An underwater motor is full of oil, which swells and shrinks with temperature by about 0.9 ml. A small piston between the oil and the sea must follow it and keep the oil 0.5 to 1 bar above the sea.

It runs in a 14 mm anodised cylinder, 19 mm long. On the sea side the floor has a 3.4 mm vent in the middle. Half a millimetre beyond the open end stands a ball bearing. Its outer ring, from 10.8 to 16 mm across, is still; the inner ring turns at 3,000 rpm and must not be touched.

The spring stands on the floor: 9 mm outside, 0.8 mm wire, free length 21, solid 6.5, 1.1 N/mm. It must never go solid. While the motor is filled, a tool through the vent has to hold the piston back.

Sea water on one side, oil on the other. 360 a year.

From floor to bearing there are 19.5 mm. A piston 12.5 mm long leaves 7 mm of travel: 154 mm² x 7 = 1.08 ml, enough for the oil.

Acetal slides well on anodised aluminium, bears oil and sea water and hardly swells. Pieces this small and round are turned from rod.

The head is 13.85 mm across, with 0.15 of play in the bore, and carries a groove for a 1.5 mm O-ring. A stem, 7 mm across and 7 long, guides the spring from inside. It meets the floor while the spring is still 7 mm long, so the spring never goes solid. The force then is 1.1 x 14 = 15.4 N, or 1 bar. At the other end the spring is 14 mm long and gives 7.7 N, or 0.5 bar.

A dish, 11 mm across and 0.5 deep, lets the head touch only the bearing's still outer ring. An M3 thread in the stem's end takes a screw through the vent, which holds the piston back during filling.

The model, in OpenSCAD:

```openscad
// Compensator piston.

$fn = 96;

GROOVE_1_5 = [2.1, 1.2];  // width, depth
CYLINDER_D = 14;
PISTON_STEM = 7;
PISTON_LEN = 12.5;
PISTON_D = CYLINDER_D - 0.15;
STEM_D = 7;
STEM_CHAMFER = 0.5;
PISTON_CHAMFER = 0.3;
DISH_D = 11;
DISH_DEPTH = 0.5;  // out of oil, it stops on the bearing's outer ring
GROOVE_Z = PISTON_STEM + 1.7;
TAP_D = 3;
TAP_PITCH = 0.5;  // metric coarse
TAP_DEPTH = 6;  // depth of full thread
eps = 0.01;

module body() {
    r = PISTON_D / 2;
    c = PISTON_CHAMFER;
    rotate_extrude()
        polygon([
            [0, 0],
            [STEM_D / 2 - STEM_CHAMFER, 0],
            [STEM_D / 2, STEM_CHAMFER],
            [STEM_D / 2, PISTON_STEM],
            [r - c, PISTON_STEM],
            [r, PISTON_STEM + c],
            [r, PISTON_LEN - c],
            [r - c, PISTON_LEN],
            [DISH_D / 2, PISTON_LEN],
            [DISH_D / 2, PISTON_LEN - DISH_DEPTH],
            [0, PISTON_LEN - DISH_DEPTH]
        ]);
}

module groove(d, z, width) {
    translate([0, 0, z])
        difference() {
            cylinder(d = d + 12, h = width);
            translate([0, 0, -eps])
                cylinder(d = d, h = width + 2 * eps);
        }
}

// Threads at their major diameter; a blind one ends in its tap drill's point.
module tapped(d, pitch, depth) {
    drill_d = d - pitch;
    drill_depth = depth + 2 * pitch;
    rotate_extrude()
        polygon([
            [0, -0.3],
            [d / 2, -0.3],
            [d / 2, depth],
            [drill_d / 2, depth],
            [drill_d / 2, drill_depth],
            [0, drill_depth + 0.3 * drill_d]
        ]);
}

difference() {
    body();
    groove(CYLINDER_D - 2 * GROOVE_1_5[1], GROOVE_Z, GROOVE_1_5[0]);
    tapped(TAP_D, TAP_PITCH, TAP_DEPTH);
}
```
